- Carries the belt drive under the column of a wafer-cassette lift.
- Datum: the ball screw's axis, and the column's foot face. Along is toward the motor, sideways plus toward the platform.
- Column: M5 threads, along/sideways 9/−25, 21/+25, 39/−25, 39/+25.
- Drive unit: stands on the plate's top, level with the foot face, its shaft at 92 along. Four M4 screws, ±12 along and ±39.5 sideways from the shaft, reach 7.3 in. It slides ±1 to tension the belt.
- Pulleys on both shafts: 22 across the flanges, 3.5 to 12.5 below the foot face, on their shafts before plate and drive go on. Their M4 set screws lie in the plane of that face and need a key.
- Belt cover underneath: M3 clearance holes at −8 and 92 along, ±25 sideways.
- Belt pull: 25 N at peak, plus pre-tension.
- 18 to 28 °C, wiped with isopropanol. 150 a year.

Pulleys that reach 12.5 below the foot face set the thickness: 13 hides them, and a flat cover can close the underside. The plate is milled from 6061 flat bar, 148.5 × 100.

The belt runs in a slot 27 wide and 9.5 deep, cut from below. That leaves 2.5 round the pulley flanges, enough for the drive's ±1 of adjustment. Because the pulleys are already on their shafts, two 25 holes let their 22 flanges through.

The M4 set screws lie half below the top face. Three shallow ways, 2 deep, give them and their key room, and still leave 1.5 over the belt.

The column's screws enter from below with their heads sunk 5.5, so the belt cover lies flat. The drive's M4 threads stand outside the belt slot, where at least 11 is left.

The model, in build123d:

```python
"""Foot plate.

x runs along, with the ball screw's axis at x = 115, and y sideways; z = 0 is the underside and z = 13 the column's foot face.
"""

from build123d import *

PITCH = {2: 0.4, 2.5: 0.45, 3: 0.5, 4: 0.7, 5: 0.8, 6: 1}
CLEAR = {2: 2.4, 2.5: 2.9, 3: 3.4, 4: 4.5, 5: 5.5, 6: 6.6}
BLIND_THREAD = {2: 5, 3: 7, 4: 8, 5: 9.5, 6: 12}
COUNTERBORE = {3: (6.5, 3.5), 4: (8, 4.5), 5: (10, 5.5)}
DRILL_POINT = 0.3
CORNERS = [(a, b) for a in (-1, 1) for b in (-1, 1)]
SCREW_Y = 115
FOOT_T, FOOT_Y, FOOT_W = 13, (90, 238.5), 100
FOOT_SCREWS = [(124, -25), (136, 25), (154, -25), (154, 25)]
KEY_SLOT_DEPTH, KEY_SLOT_FRONT, KEY_SLOT_SIDE, KEY_SLOT_Y, KEY_SLOT_R = 2, 24, 15, 203, 6.5
KEY_SLOT_INNER = 38  # length of the slot under the column
BELT_ROOM_W, BELT_ROOM_DEPTH, PULLEY_HOLE = 27, 9.5, 25
BELT_COVER_SCREWS = [(y, s * 25) for y in (107, 207) for s in (-1, 1)]
BELT_PITCH = 2
BELT_TEETH = 122
PULLEY_TEETH = 30
BELT_SPAN = (BELT_TEETH - PULLEY_TEETH) * BELT_PITCH / 2
MOTOR_Y = SCREW_Y + BELT_SPAN
DRIVE_SCREWS = [(a * 12, b * 39.5) for a, b in CORNERS]
WAYS = {"+x": ((1, 0, 0), (0, 1, 0)), "-x": ((-1, 0, 0), (0, 1, 0)), "+y": ((0, 1, 0), (1, 0, 0)),
        "-y": ((0, -1, 0), (1, 0, 0)), "+z": ((0, 0, 1), (1, 0, 0)), "-z": ((0, 0, -1), (1, 0, 0))}
UNDER = (Align.CENTER, Align.CENTER, Align.MAX)


def facing(way, x, y, z, turn=0):
    """A place whose z axis points the given way."""
    return Plane((x, y, z), x_dir=WAYS[way][1], z_dir=WAYS[way][0]).location * Rot(0, 0, turn)


def about(width, middle=0):
    return (middle - width / 2, middle + width / 2)


KEY_SLOTS = [((MOTOR_Y - KEY_SLOT_R / 2, FOOT_Y[1] + FOOT_T), about(KEY_SLOT_FRONT)), (about(KEY_SLOT_SIDE, KEY_SLOT_Y), (-KEY_SLOT_R / 2, FOOT_W)),
             (about(KEY_SLOT_SIDE, SCREW_Y), (0, KEY_SLOT_INNER))]


def block(xs, ys, zs, mode=Mode.ADD):
    with Locations((min(xs), min(ys), min(zs))):
        Box(abs(xs[1] - xs[0]), abs(ys[1] - ys[0]), abs(zs[1] - zs[0]), align=Align.MIN, mode=mode)


def patch(xs, ys, radius=0, mode=Mode.ADD):
    """A rectangle between limits, in a sketch."""
    with Locations((sum(xs) / 2, sum(ys) / 2)):
        if radius:
            RectangleRounded(xs[1] - xs[0], ys[1] - ys[0], radius, mode=mode)
        else:
            Rectangle(xs[1] - xs[0], ys[1] - ys[0], mode=mode)


def drill(way, mouths, d, depth):
    """Holes into a face that looks the given way."""
    with Locations(*[facing(way, *p) for p in mouths]):
        Cylinder(d / 2, depth, align=UNDER, mode=Mode.SUBTRACT)


def pilot(way, mouths, d, depth):
    """Blind holes that end in the drill's point."""
    drill(way, mouths, d, depth)
    with Locations(*[facing(way, *p) * Pos(0, 0, -depth) for p in mouths]):
        Cone(0, d / 2, DRILL_POINT * d, align=UNDER, mode=Mode.SUBTRACT)


def tap(way, mouths, m, depth=None):
    """Blind threads; the tap drill goes three pitches deeper."""
    depth = depth or BLIND_THREAD[m]
    drill(way, mouths, m, depth)
    pilot(way, mouths, m - PITCH[m], depth + 3 * PITCH[m])


def counterbore(way, mouths, m, depth):
    drill(way, mouths, CLEAR[m], depth)
    drill(way, mouths, *COUNTERBORE[m])


def at_height(points, z):
    return [(x, y, z) for x, y in points]


with BuildPart() as plate:
    block(FOOT_Y, about(FOOT_W), (0, FOOT_T))
    with BuildSketch():
        with Locations((SCREW_Y + BELT_SPAN / 2, 0)):
            SlotCenterToCenter(BELT_SPAN, BELT_ROOM_W)
    extrude(amount=BELT_ROOM_DEPTH, mode=Mode.SUBTRACT)
    with BuildSketch(Plane.XY.offset(FOOT_T)):  # a key reaches the pulleys' set screws through these slots
        for xs, ys in KEY_SLOTS:
            patch(xs, ys, KEY_SLOT_R)
    extrude(amount=-KEY_SLOT_DEPTH, mode=Mode.SUBTRACT)
    drill("+z", [(SCREW_Y, 0, FOOT_T), (MOTOR_Y, 0, FOOT_T)], PULLEY_HOLE, FOOT_T)
    counterbore("-z", at_height(FOOT_SCREWS, 0), 5, FOOT_T)
    drill("+z", [(MOTOR_Y + u, v, FOOT_T) for u, v in DRIVE_SCREWS], 4, FOOT_T)
    tap("-z", at_height(BELT_COVER_SCREWS, 0), 3)

result = plate.part
```
